Cooling air enters a drone's body through its lower shell. Each opening needs a cover that lets air in and keeps fingers and spray out.

- The shell's face is flat and looks outward and down, 57° from the horizontal. Its window is 196 × 92 mm, and the cover is centred on it.
- The shell is 1.7 mm ASA. No screws may pass through it.
- A self-adhesive water-repellent mesh, 170 × 92 × 0.5 mm, must have a flat seat behind the openings.
- The openings together must be no smaller than the bore of the 76 mm extraction fan, about 4,500 mm².
- It faces rain, sun and grit thrown up in landing, and carries only air loads.
- Two are fitted to each aircraft, so 120 are made a year.

Without screws, the cover has to be bonded, so it needs a broad rim. I make it a shallow box, 228 × 122 mm at the foot and 22 mm high, with a rim 8 mm wide all round that lands outside the window.

Nine slots of 76 × 8 mm go through the 2 mm front. They give 9 × 594 = 5,350 mm², which is more than the fan's bore. The mesh sticks to the flat inner side of that front, behind all nine slots. The box's height keeps it clear of the shell.

PA12 printed from powder needs no tool at 120 a year and forms the hollow box in one piece. It is painted against sunlight. The sides taper to 212 × 108 mm at the front. Four screw-head shapes at the corners are part of the print and hold nothing.

The model, in CadQuery:

```python
"""Intake. A raised box with nine slots."""

import math
import cadquery as cq


def corners(x, y):
    return [(x, -y), (x, y), (-x, y), (-x, -y)]


PANEL_T = 2
INTAKE_H = 22


def rounded(width, height, radius, z=0):
    sketch = cq.Sketch().rect(width, height).vertices().fillet(radius).reset()
    return sketch.moved(cq.Location(cq.Vector(0, 0, z)))


box = (
    cq.Workplane("XY")
    .placeSketch(rounded(228, 122, 10), rounded(212, 108, 8, INTAKE_H))
    .loft()
)
cavity = (
    cq.Workplane("XY")
    .placeSketch(rounded(212, 106, 6), rounded(208, 104, 6, INTAKE_H - PANEL_T))
    .loft()
)
slots = (
    cq.Workplane("XY", origin=(0, -3, 0))
    .rarray(18.5, 1, 9, 1)
    .slot2D(76, 8, 90)
    .extrude(INTAKE_H)
)
box = box.cut(cavity).cut(slots)

# screw heads, in one piece with the bonded box
head = (
    cq.Workplane("XZ")
    .polyline([(0, -0.5), (3.8, -0.5), (3.8, 0.5), (3.2, 1.4), (1.9, 2.2), (0, 2.2)])
    .close()
    .revolve(360, (0, 0, 0), (0, 1, 0))
)
for x, y in corners(96, 44):
    box = box.union(head.translate((x, y, INTAKE_H)))

sockets = (
    cq.Workplane("XY", origin=(0, 0, INTAKE_H + 0.8))
    .pushPoints(corners(96, 44))
    .polygon(6, 2 * 1.25 / math.cos(math.pi / 6))
    .extrude(2)
)

result = box.cut(sockets)
```
